In a robot's wrist, a short shaft takes the turning of a bevel gear out to a toothed-belt pulley.

- Datum: the point where the two bevel gears' axes meet; distances run outward along the shaft.
- Bevel gear: bore 30 mm, from 34 to 56 mm, with a 6 mm keyway. It is pressed on from the inner end.
- Ball bearings 6204 (20 x 47 x 14) at 59 to 73 and 90 to 104 mm.
- Shaft seal for 20 mm, at 78 to 85 mm.
- Pulley: bore 16 mm, hub from 104 to 129 mm, with a 5 mm keyway. It must be drawn on without loading the bearings, and held endwise.
- A cover leaves room up to 135 mm.
- Torque 7.5 N m, 21 at peak; belt pull 570 N at 119 mm; 3,755 rpm.
- Oil on the gear's side. 100 a year.

At 21 N m the stresses are low, so plain C45 is strong enough: turned from bar, with milled keyseats and ground seats. The thinnest length is the 16 mm pulley end. Its keyseat leaves about 13 mm, where the peak torque gives 21,000 / 431 = 49 MPa of shear.

The diameters step down outward from a collar. The gear's 30 mm seat ends at a 35 mm collar, which stops the gear at 56 mm. A 26 mm step, 1 mm long, follows. It meets only the bearing's inner ring, and holds the collar off the rest of the bearing. One 20 mm length then serves both bearings and the seal.

Under the seal, strength alone isn't enough. At 3,755 rpm the lip runs at 3.9 m/s and wants at least 45 HRC; untreated C45 bar has less than 20, so the lip would wear a groove and let oil out toward the belt. The shaft is therefore induction-hardened from 76 to 87 mm, to 50 HRC or more, which C45 takes well, and ground afterwards. The hardened band ends 3 mm short of either bearing and stays clear of both keyseats.

At 104 mm the shaft drops to 16 mm for the pulley. An M5 thread in the end lets a screw draw the warmed pulley on against the shaft itself, so the bearings feel nothing. A circlip groove at 129 mm holds it. The pulley's key is 20 mm long: 2,600 N on 30 mm² is 88 MPa. The shaft ends at 132 mm.

CAD program (OpenSCAD, mm):

```openscad
// Bend cross shaft.

$fn = 96;

DRILL_POINT = 140;
LEAD_IN = 0.6;
PRESS = 0.02;
BEARING_BORE = 20;  // 6204
CIRCLIP = [15.2, 1];  // DIN 471: groove and thickness
CENTRE_THREAD = [5, 13];  // DIN 332 D. A hub is warmed to 120 C and drawn to its shoulder by this thread, so that no bearing takes the force
PITCH = 0.8;
eps = 0.01;

BEVEL_D = 30;
BEVEL_FRONT = 34;
BEVEL_BACK = 56;
CROSS_END = 132;
LARGE_GEAR_BEARING = 59;
CROSS_COLLAR = 26;
PULLEY_START = 104;
BELT_W = 16;
PULLEY_D = 16;

// diameter, from, to
cross_shaft_steps = [
    [BEVEL_D + PRESS, BEVEL_FRONT, BEVEL_BACK],
    [BEVEL_D + 5, BEVEL_BACK, LARGE_GEAR_BEARING - 1],
    [CROSS_COLLAR, LARGE_GEAR_BEARING - 1, LARGE_GEAR_BEARING],
    [BEARING_BORE + PRESS / 2, LARGE_GEAR_BEARING, PULLEY_START],
    [PULLEY_D + PRESS / 2, PULLEY_START, CROSS_END]
];

// The line [radius, z] along steps [diameter, from, to], with a lead-in on each outside corner.
function stepped(steps, edge = LEAD_IN) = [
    for (k = [0 : len(steps) - 1])
        let (
            d = steps[k][0], z0 = steps[k][1], z1 = steps[k][2],
            free_start = k == 0 || d - steps[k - 1][0] > 3 * edge,
            free_end = k == len(steps) - 1 || d - steps[k + 1][0] > 3 * edge
        )
        each concat(
            free_start ? [[d / 2 - edge, z0], [d / 2, z0 + edge]] : [[d / 2, z0]],
            free_end ? [[d / 2, z1 - edge], [d / 2 - edge, z1]] : [[d / 2, z1]]
        )
];

module turned(steps) {
    rotate_extrude()
        polygon(concat(
            stepped(steps),
            [[0, steps[len(steps) - 1][2]], [0, steps[0][1]]]
        ));
}

// A DIN 6885 A key, sunk so deep in a shaft of diameter d; z is its middle.
module keyseat(d, w, h, length, sunk, z) {
    translate([d / 2 - sunk, 0, z])
        rotate([0, 90, 0])
            linear_extrude(h)
                hull()
                    for (side = [-1, 1])
                        translate([side * (length - w) / 2, 0])
                            circle(d = w);
}

// A DIN 471 circlip on a shaft of diameter d; its groove runs from z toward the shaft's end.
module clip_groove(d, z) {
    root = CIRCLIP[0];
    width = CIRCLIP[1] + 0.1;
    rotate_extrude()
        translate([root / 2, z])
            square([(d + 1 - root) / 2, width]);
}

// The thread in the end of a shaft.
module centre_tap(z) {
    r = CENTRE_THREAD[0] / 2;
    depth = CENTRE_THREAD[1];
    core = (CENTRE_THREAD[0] - PITCH) / 2;
    drilled = depth + ceil(3 * PITCH);
    point = drilled + core / tan(DRILL_POINT / 2);
    translate([0, 0, z])
        rotate_extrude()
            polygon([
                [0, eps], [r, eps], [r, -depth], [core, -depth],
                [core, -drilled], [0, -point]
            ]);
}

// Of C45, induction-hardened from z = 76 to 87 to at least 50 HRC for the seal's lip, and ground afterwards
difference() {
    turned(cross_shaft_steps);
    keyseat(d = BEVEL_D, w = 6, h = 4, length = 16, sunk = 2.2, z = 45);
    keyseat(d = PULLEY_D, w = 5, h = 5, length = 20, sunk = 3, z = 117);
    clip_groove(PULLEY_D, PULLEY_START + BELT_W + 9);
    centre_tap(CROSS_END);
}
```
